At the back of a film-covered tailplane, a centre spine meets the bowed rod that forms the rim. Your piece ties the two together and so holds the tailplane's depth.

Take the rim's centre line, on the airplane's centre line, as the origin. Both rods are carbon, 0.5 mm in diameter. The rim runs straight across here. The spine comes from ahead, at the same height and square to the rim, and ends 1.4 mm short of it. The spine is in place first; the rim is then sprung round and laid in from above. Film will be glued on top of both rods, with a cut-out round your piece.

The piece sits about 240 mm behind the balance point, so its weight matters. With a stalled servo the trailing edge sees about 0.15 N up or down. Customers also pick the airplane up here. Volume is 5,000 a year.

Two rods of 0.5 mm that only cross end to side have almost no glue area, so each gets its own seat.

The spine enters a round socket 4.1 mm deep. The stub round it is 2.6 mm in diameter and reaches 5.5 mm ahead of the rim. The rim lies in a groove across a barrel 2.8 mm in diameter and 3.6 mm wide. Because the rim comes last and from above, the groove is open at the top and flares from 0.6 to 1.2 mm.

Both seats are 0.6 mm, which leaves 0.1 mm for glue. Between the end of the spine's socket and the groove stands 1.1 mm of solid plastic, and as much lies under the rim.

In ABS this comes to about 40 mm³, or 0.04 g, which the balance hardly notices. Walls much thinner would be hard to fill. In the mould a rib forms the groove and one slide cores the socket.

The part in OpenSCAD (millimetres):

```openscad
// Spine clip.

$fn = 96;

GLUE = 0.1;  // play of a rod in its glued socket
MOUTH = 0.3;  // chamfer at the mouth of a bore, socket or seat
LEAD_IN = 0.2;  // chamfer or step at an outer edge
TAIL_ROD = 0.5;
TAIL_SOCKET = 2.6;
SPINE_SOCKET_L = 5.5;
CLIP_EYE_L = 3.6;
SPINE_FROM = 1.4;
eps = 0.01;

// A bore up from the origin, with the chamfer at its mouth.
module bore(d, length) {
    rotate_extrude()
        polygon([
            [0, -eps],
            [d / 2 + MOUTH + eps, -eps],
            [d / 2, MOUTH],
            [d / 2, length],
            [0, length]
        ]);
}

// Open upward across a boss of this diameter: the tailplane's rod drops into it.
module hoop_groove(d, reach) {
    half = (TAIL_ROD + GLUE) / 2;
    rotate([90, 0, 0])
        linear_extrude(2 * reach, center = true) {
            circle(half);
            polygon([
                [-half, 0],
                [half, 0],
                [half + MOUTH, d / 2],
                [half + MOUTH, d / 2 + eps],
                [-half - MOUTH, d / 2 + eps],
                [-half - MOUTH, d / 2]
            ]);
        }
}

difference() {
    union() {
        rotate([90, 0, 0])
            cylinder(d = TAIL_SOCKET + LEAD_IN, h = CLIP_EYE_L, center = true);
        rotate([0, -90, 0])
            cylinder(d = TAIL_SOCKET, h = SPINE_SOCKET_L);
    }
    hoop_groove(TAIL_SOCKET + LEAD_IN, CLIP_EYE_L);
    translate([-SPINE_SOCKET_L, 0, 0])
        rotate([0, 90, 0])
            bore(TAIL_ROD + GLUE, SPINE_SOCKET_L - SPINE_FROM);
}
```
